This piece carries the left end of a small camera that is tilted by hand under a toy drone's nose. Datum: the tilt axis at the aircraft's middle; x outward, y aft, z up, in mm.

- Camera pin: 3.1 diameter, from x 12.1 to 16.2, with a collar ending at x 12.1.
- On the pin sits a 3 x 1 O-ring, centred at x 13.0. Squeezed by a fifth, it gives half of the 17 mN·m holding friction.
- Camera lug: 1.6 wide, 3.9 to 6.1 from the axis, reaching x 13.8. It points up with the camera level and forward with it looking down; both ends need a stop.
- Body wall: y 8.8 to 9.9, with a slot open at the top. The slot spans x 13.85 to 15.35 at z -4.2 and widens upward. A deck closes it at z 5.0. Behind the wall, two ribs at y 13.2 to 14.7 rise to z 3.0, with a gap of 1.7 to 1.8 between them, centred on x 14.6.
- No screws are available here.
- 100,000 a year.

It has to be a bearing, a brake seat, two stops and a bracket at once, so a single ABS injection moulding suits it. The outside is a stepped round, 15.6, 14 and 9.4 mm across, hollowed to walls of about 1.2 to 1.3 mm. Three places are thicker: the smallest step, 2.2 mm round the boss, the boss itself, 1.9 mm round the pin's bore, and the solid neck between the round and the tail, 3.2 mm. A fine texture on the outer faces helps to hide the sinks there.

A 7.1 mm boss inside holds a blind 3.3 mm bore for the pin. At its mouth a 4.7 mm seat leaves 0.8 mm round the pin, which squeezes the 1 mm ring by a fifth. Two ribs beside the boss meet the lug, one at level and one at straight down, each drawn about 0.05 mm off it. The ribs end 6.6 mm from the axis, which keeps their outer corners 0.12 mm inside the 14 mm step; at 6.9 mm they would poke 0.17 mm through its side.

A tail 1.4 mm thick drops into the wall's slot from above. A 1.3 mm hook behind the wall stops it from pulling forward, and the deck keeps it down, so it needs no screw. The tail's end reaches y 15.0, between the two ribs, which keep the cheek from swinging sideways. The rim is widest at x 13.9 and narrows both ways from there for release. It also has a small notch and a groove, both open outward so that they release. The groove is 1.4 mm wide and 0.35 mm deep, and runs from x 13.9 out through the ring's face at x 16.4; a closed dimple of that depth in the rim's side would lock the part in a mould that opens along x.

The part in CadQuery (millimetres):

```python
"""Left camera cheek."""

from math import cos, radians, sin, tan
import cadquery as cq

DRAFT = 1.0
FINE_DRAFT = 0.6
DECK_Z = 21.5
FRONT_Y = -43.5
BELLY_WALL = 1.1
CAMERA_AXIS = (0, -52.3, 16.5)
CHEEK_X, CHEEK_STEPS = 12.2, ((15.6, 16.4), (14, 17.9), (9.4, 18.9))  # diameter, outer face
CHEEK_NOTCH, CHEEK_GROOVE = 145, (168, 1.4, 0.35)  # on the ring's front: the notch's angle; the groove's angle, width and depth
CAMERA_PIN_D = 3.1
TILT_PLAY = 0.2
CAMERA_LUG = (3.9, 6.1, 1.6)
TILT_GAP = 0.8
CHEEK_TAIL_X, CHEEK_TAIL_Z = (13.9, 15.3), (12.3, DECK_Z)


def box(x0, x1, y0, y1):
    return [(x0, y0), (x1, y0), (x1, y1), (x0, y1)]


def polar(r, angle):
    return r * cos(radians(angle)), r * sin(radians(angle))


def across(x):
    """A workplane at x that sketches in y and z."""
    return cq.Workplane("YZ", origin=(x, 0, 0))


def prism(outline, start, end, draft=0):
    """The outline at start, extruded to end and narrowing on the way."""
    return across(start).polyline(outline).close().extrude(end - start, taper=draft)


def cone(d, start, end, draft=DRAFT):
    """A round of diameter d at start that narrows toward end."""
    length = abs(end - start)
    way = cq.Vector(1 if end > start else -1, 0, 0)
    return cq.Workplane(
        obj=cq.Solid.makeCone(d / 2, d / 2 - length * tan(radians(draft)), length, cq.Vector(start, 0, 0), way)
    )


def make_left_cheek():
    (ring_d, ring_x), (disc_d, disc_x), (cap_d, cap_x) = CHEEK_STEPS
    wall_y, (low, high), lug = FRONT_Y - CAMERA_AXIS[1], [z - CAMERA_AXIS[2] for z in CHEEK_TAIL_Z], CAMERA_LUG[2]
    tail_x = CHEEK_TAIL_X[0]

    cheek = (
        cone(ring_d, tail_x, ring_x).faces(">X").edges().fillet(0.5)
        .union(cone(ring_d, tail_x, CHEEK_X))
        .union(cone(disc_d, ring_x, disc_x, 2).faces(">X").edges().fillet(0.5))
        .union(cone(cap_d, disc_x, cap_x, 2).faces(">X").edges().fillet(0.5))
        .union(prism([(2, low - 0.9), (wall_y, low), (wall_y, high), (2, high + 0.9)], tail_x, disc_x - 0.8, FINE_DRAFT))
    )

    # The tail passes a slot in the belly cover and hooks behind its wall
    cheek = (
        cheek
        .union(prism(box(wall_y - 1, wall_y + 6.2, low, high), *CHEEK_TAIL_X))
        .union(prism(box(wall_y + BELLY_WALL + 0.3, wall_y + BELLY_WALL + 1.5, low, high), tail_x, tail_x - 1.3))
        .cut(cone(ring_d - 2.6, CHEEK_X, ring_x - 1.1))
        .cut(cone(disc_d - 2.4, ring_x - 1.2, disc_x - 1.2, 2))
    )

    # Bearing with the friction ring's seat, and the two tilt stops
    seat_d = CAMERA_PIN_D + 2 * TILT_GAP
    cheek = (
        cheek
        .union(cone(7.1, disc_x - 1.1, CHEEK_X))
        .union(prism(box(lug / 2 + 0.02, lug / 2 + 1.1, 2.8, 6.6), disc_x - 1.1, CHEEK_X + 0.2, 0.5))
        .union(prism(box(-6.6, -2.8, -lug / 2 - 1.1, -lug / 2 - 0.02), disc_x - 1.1, CHEEK_X + 0.2, 0.5))
        .cut(across(CHEEK_X).circle(seat_d / 2).extrude(1.5))
        .cut(cone(seat_d + 0.2, CHEEK_X, CHEEK_X + 0.2, 45))  # lead-in
        .cut(cone(CAMERA_PIN_D + TILT_PLAY, CHEEK_X + 1, disc_x - 0.3, 0.5))
    )

    length = ring_x + 1 - tail_x
    notch = (
        across(tail_x)
        .center(*polar(ring_d / 2 + 0.8, CHEEK_NOTCH))
        .rect(2.4, 2.6)
        .extrude(length)
        .edges("|X")
        .fillet(0.95)
    )

    # The groove runs out through the ring's face, so that it releases along x
    angle, width, depth = CHEEK_GROOVE
    spread = length * tan(radians(FINE_DRAFT))
    groove = prism(
        box(ring_d / 2 - depth - spread, ring_d / 2 + 1 + spread, -width / 2 - spread, width / 2 + spread),
        ring_x + 1,
        tail_x,
        FINE_DRAFT,
    ).rotate((0, 0, 0), (1, 0, 0), angle)

    return cheek.cut(notch).cut(groove)


result = make_left_cheek()
```
